- Holds a printer's glass on the metal plate beneath it. The operator pulls it off and pushes it on by hand, often daily.
- Glass 4 mm and plate 3 mm lie edge to edge, 7 mm together.
- The plate has a slot for it, 25 mm long, from 10.5 to 16.5 mm in from the edge and open below.
- Nozzle and probe may push the glass with 20 N in all; four clips share this.
- On the glass it may reach 14 mm in and stand 2 mm high, because the probe passes there. Beyond the edge it has 30 mm, and below the plate 5 mm.
- It lives at 65 °C.
- 800 a year.

A clip that goes on by hand and stays on has to be a spring with a catch. I take 0.5 mm stainless 301, cut by laser as a strip 24 mm wide with two ears, and formed over a mandrel, with inside bends of 2 mm.

The section is a C around the 7 mm stack. Its upper leg is set about 0.5 mm too low, to press on the glass with roughly 27 N. At 9 mm from the upright that bends the strip to about 240 MPa, far below what hard 301 bears. A leg that sloped down from the very height of the glass would leave only 6.84 mm for the 7 mm stack at the edge. It would bear on the glass's edge, close to the upright, with well over 100 N, too much for a clip that goes on and off by hand. So the upright is 1 mm taller than that; the leg clears the edge by 0.5 mm and presses near its tip. The tip turns up again, so it slides on over the glass edge. It ends 9.5 mm in and, sprung open on the glass, stands about 1.6 mm high.

The lower leg has a hump that springs about 0.8 mm up into the slot. Both its flanks slope: one lets the clip ride in under the plate, the other lets a firm pull release it. The upright stays 2 mm off the glass.

The strip alone gives nothing to pull on: it stands only 2.5 mm out from the edge, and its upright is smooth. So the lower leg has an ear on each side of the strip, 16 mm wide, that runs 13 mm out past the edge and turns up 6 mm there. That leaves 12.5 mm between glass and ear, where two fingertips reach in and draw the clip off. A 1 mm slit parts each ear from the upright's bend. The catch ends 16.4 mm in, so the clip comes off within 16.4 + 13 = 29.4 mm of the 30 mm. All cut edges must be deburred, as fingers meet them daily.

The model, in OpenSCAD:

```openscad
// Glass clip.

$fn = 96;

GLASS_T = 4;
SPREADER_T = 3;
GLASS_CLIP_W = 24;
GLASS_CLIP_T = 0.5;
GLASS_CLIP_CATCH = [10.5, 16.5];

t = GLASS_CLIP_T;
top = GLASS_T + SPREADER_T + GLASS_CLIP_T;
near = GLASS_CLIP_CATCH[0];
far = GLASS_CLIP_CATCH[1];
pinch = 0.6;
rise = 1;        // lifts the upper leg clear of the glass's edge
ear = 16;        // the ears' width
out = 13;        // their reach past the edge
lip = 6;         // their turned-up end
slit = 1;
root = [-8, -1]; // where they join the lower leg
ear_r = 3;
middle = GLASS_CLIP_W / 2 + slit + ear / 2;
catch = [[0.3 - far, -t - 0.6], [-near - 2.4, 1.1 - t], [-near - 0.4, -t]];
eps = 0.01;

// The unit normal to the left of the line from p to q.
function left(p, q) = [p[1] - q[1], q[0] - p[0]] / norm(q - p);

// The bend at p, between lines with left normals a and b, on the side gap to the left.
// c is how far the bend's centre lies to the left of the lines.
function bend(p, a, b, c, gap) =
    let (
        centre = p + (a + b) * c / (1 + a * b),
        start = atan2(a[1], a[0]),
        turn = atan2(cross(a, b), a * b),
        steps = ceil($fn * abs(turn) / 360)
    )
    [for (i = [0 : steps])
        let (angle = start + turn * i / steps)
        centre - (c - gap) * [cos(angle), sin(angle)]];

// The line that runs gap to the left of points, with its corners rounded.
function beside(points, gap, thick, radius) =
    let (last = len(points) - 1)
    [
        points[0] + gap * left(points[0], points[1]),
        for (k = [1 : last - 1])
            let (
                a = left(points[k - 1], points[k]),
                b = left(points[k], points[k + 1]),
                c = cross(a, b) > 0 ? radius + thick : -radius
            )
            each bend(points[k], a, b, c, gap),
        points[last] + gap * left(points[last - 1], points[last])
    ];

// The section of a bent sheet that lies to the left of points.
module bent(points, thick, radius) {
    other = beside(points, thick, thick, radius);
    polygon(concat(
        beside(points, 0, thick, radius),
        [for (i = [len(other) - 1 : -1 : 0]) other[i]]
    ));
}

// Extrudes a section in y and z to both sides of x = 0.
module across(width) {
    rotate([90, 0, 90])
        linear_extrude(width, center = true)
            children();
}

module finger_ear() {
    intersection() {
        across(ear + 2)
            bent([[root[0], -t], [out, -t], [out, lip - t + eps]], t, 4 * t);
        // no sharp corners at the fingers
        translate([0, out + 1, 0])
            rotate([90, 0, 0])
                linear_extrude(out - root[0] + 2)
                    hull() {
                        translate([-ear / 2, -t - 1])
                            square([ear, 1]);
                        for (s = [-1, 1])
                            translate([s * (ear / 2 - ear_r), lip - t - ear_r])
                                circle(ear_r);
                    }
    }
}

union() {
    // y outward from the glass's edge; the upper leg springs on the glass, and so keeps the catch in its slot
    across(GLASS_CLIP_W)
        bent(concat(catch, [[2.5, -t], [2.5, top + rise], [-7, top - pinch], [-9.5, top + 0.4]]), t, 4 * t);

    // two fingertips pull the clip off by these ears
    for (s = [-1, 1])
        translate([s * middle, 0, 0])
            finger_ear();

    // joins them to the lower leg, short of the upright's bend
    translate([-middle, root[0], -t])
        cube([2 * middle, root[1] - root[0], t]);
}
```
